Needed: the rear end wall of a small work vehicle's welded chassis. It carries a counterweight and closes the end of the plastic hood. Sizes are from the vehicle's middle and from the ground.

- It is welded to the rear edges of two side plates (outer faces at ±192 mm, edges from 490 to 685 mm high) and of a deck plate, 490 to 505 mm high.
- An 18 kg steel weight hangs on its rear face by four M10 screws put in from the front, at ±150 mm and at 560 and 680 mm high.
- The two hood halves pass round it, inner faces at ±232 mm above 625 mm, drawing in to about ±229 mm at 515 mm. They leave a gap of 116 mm in the middle at the top. The underside of their roof is about 725 mm high at ±216 mm, 735 mm at ±150 mm and 740 mm at the gap.
- A sheet cover strip, 140 mm wide, lies over that gap and is held by two M5 screws at ±25 mm, 729 mm high.
- Outdoor use, 60 a year.

Four screws and three welded edges all lie in one plane, so this is a flat plate: 10 mm S355, laser cut, tapped and powder coated with the chassis.

It is 456 mm wide, which leaves 4 mm to the hood on each side in the upper half and about 1 mm near the foot. The top edge follows the hood's roof, 4 to 6 mm below it: it rises from 718 mm at the sides to 731 mm at ±150 mm and 735 mm at ±55 mm. A level edge at 718 mm would leave a slot up to 22 mm high open under the roof on each side of the middle. Only a tab 110 mm wide rises to 740 mm, because the cover strip's screws sit at 729 mm and the hood halves leave just 116 mm there. The tab's corner radii are 2 mm, as it stands only 5 mm above the edge beside it.

The M10 holes are 11 mm clearance holes, since the threads are in the weight. The two M5 holes are tapped straight into the plate, whose 10 mm gives twice the screw's diameter in thread, so no nuts are needed behind it.

The part in CadQuery (millimetres):

```python
"""Tail wall, drawn lying flat: x from the vehicle's middle, y up from the ground, z to the rear from the welded face."""

import cadquery as cq

PLATE = 10
INSIDE = 182
OUTSIDE = INSIDE + PLATE
DECK_Z = 490
TAIL_SCREWS = [(x, z) for x in (-150, 150) for z in (560, 680)]
HOOD_SIDE = 235
SPINE_SCREW_X = 25
SPINE_SCREWS_Z = dict(tail=729, post_rear=867, post_front=874, nose=576)
SIDES = (1, -1)


def symmetric(half):
    """The corners of an outline from those of its right half."""
    return half + [(-x, y) for x, y in reversed(half)]


outline = symmetric([(OUTSIDE + 12, DECK_Z), (HOOD_SIDE - 7, 515), (HOOD_SIDE - 7, 718), (150, 731), (55, 735), (55, 740)])  # the top edge follows the hood's roof

part = cq.Workplane("XY").polyline(outline).close().extrude(PLATE)
part = part.edges("|Z").filter(lambda e: abs(e.Center().y - 515) < 0.1).fillet(10)
part = part.edges("|Z").filter(lambda e: abs(e.Center().y - 718) < 0.1).fillet(12)
part = part.edges("|Z").filter(lambda e: abs(abs(e.Center().x) - 55) < 0.1).fillet(2)

part = part.faces(">Z").workplane(origin=(0, 0, 0)).pushPoints(TAIL_SCREWS).hole(11)
part = (
    part.faces(">Z")
    .workplane(origin=(0, 0, 0))
    .pushPoints([(s * SPINE_SCREW_X, SPINE_SCREWS_Z["tail"]) for s in SIDES])
    .hole(5)
)

result = part
```
